In a high-voltage supply, a transformer lies with its two ferrite yokes in cradles. This part closes a cradle from above and holds the yoke down. Heights are from the cradle's flat top, widths from its middle.

- Cradle: seats 16 × 16 mm at ±60 mm; M4 threaded standoffs on their axes, tops at −24 mm
- Yoke: 102 mm wide, 32 mm high, top at +16 mm; fired ferrite, so its sizes stray by 2 %
- Rubber pad on the yoke's middle, 30 × 12 × 5 mm: squeeze it 1 mm, about 400 N
- Four 4 mm leads, 556 V at 20 kHz, cross one yoke at ±30 and ±40 mm, centred at +19.5 mm; one climbs 3 mm
- Steel cover: underside at +42.5 mm; let it sink 2 mm at most
- Little cooling air may pass over the yoke
- Glued tie mounts, 14 mm square, on the sides at +34 mm, at 0, 55.5 and ±60 mm
- Coil at about 115 °C
- 600 a year, all alike

The cap has to press the pad by a set amount, let live leads through and hold off the cover. I mill it from G10 laminate, which insulates, doesn't heat in the coil's stray field and stays stiff at 115 °C.

The block is 136 × 16 mm and 41.5 mm high. It ends 1 mm under the cover, so it stops a pressed cover, blocks most of the air and backs the tie mounts fully.

The notch is 105 mm wide, 1.5 mm clear of a yoke of nominal size each side. Its depth is 16 + 5 − 1 = 20 mm, so the pad is squeezed 1 mm once the cap meets the cradle. The yoke's height strays by 0.64 mm, which makes that 0.4 to 1.6 mm, or about 140 to 660 N.

The widest yoke, 102 × 1.02 = 104.04 mm, wouldn't enter a notch of 104 mm; in this one it has 0.48 mm each side. The cradle's seats stand only 104 mm apart, so I ask its designer to widen that notch to 105 mm too.

The leads reach +21.5 mm and would hit the notch's roof, so two windows, 20 × 8 mm, open above it. The 13.5 mm left over them sees 200 N × 35 mm / 486 mm³ = 14 MPa, or 24 MPa over the tallest yoke, little for laminate.

Counterbores of 9 mm leave 8 mm under the screw heads. An M4 × 40 then has 40 − 8 − 24 = 8 mm of thread, and no head touches the cover.

The model, in OpenSCAD:

```openscad
// Core cap, drawn upside down: z = 0 is the face that meets the cradle, and the brief's heights run down from it.

$fn = 96;

HEIGHT = 88;
SHEET = 1.5;
MID_Z = HEIGHT / 2;
M4_CLEAR = 4.5;
LEAD_WINDOW = [20, 8];
LEG_PITCH = 70;
YOKE_W = 102;
YOKE_H = 32;
SADDLE_L = 136;
SADDLE_T = 16;
SADDLE_PITCH = 120;
NOTCH_W = YOKE_W + 3;  // lets in a yoke 2 % over size
CORE_PAD = [30, 12, 5];
PAD_SQUEEZE = 1;  // presses with about 400 N
CRADLE_H = MID_Z - SHEET;
CAP_H = CRADLE_H - 1;
CAP_NOTCH = YOKE_H / 2 + CORE_PAD[2] - PAD_SQUEEZE;
CAP_GRIP = 8;
CAP_BORE = 9;
eps = 0.01;

// Half of a clamp round the core's yoke, hanging from its parting face.
module saddle(height, notch, hole) {
    difference() {
        translate([-SADDLE_L / 2, -SADDLE_T / 2, -height])
            cube([SADDLE_L, SADDLE_T, height]);
        translate([-NOTCH_W / 2, -SADDLE_T / 2 - eps, -notch])
            cube([NOTCH_W, SADDLE_T + 2 * eps, notch + eps]);
        for (x = [-1, 1] * SADDLE_PITCH / 2)
            translate([x, 0, -height - eps])
                cylinder(d = hole, h = height + 2 * eps);
    }
}

difference() {
    saddle(CAP_H, CAP_NOTCH, M4_CLEAR);

    // counterbores
    for (x = [-1, 1] * SADDLE_PITCH / 2)
        translate([x, 0, -CAP_GRIP - CAP_H])
            cylinder(d = CAP_BORE, h = CAP_H);

    // let the primary's leads out straight
    for (x = [-1, 1] * LEG_PITCH / 2)
        translate([x - LEAD_WINDOW[0] / 2, -SADDLE_T / 2 - eps, -CAP_NOTCH - LEAD_WINDOW[1]])
            cube([LEAD_WINDOW[0], SADDLE_T + 2 * eps, LEAD_WINDOW[1] + eps]);
}
```
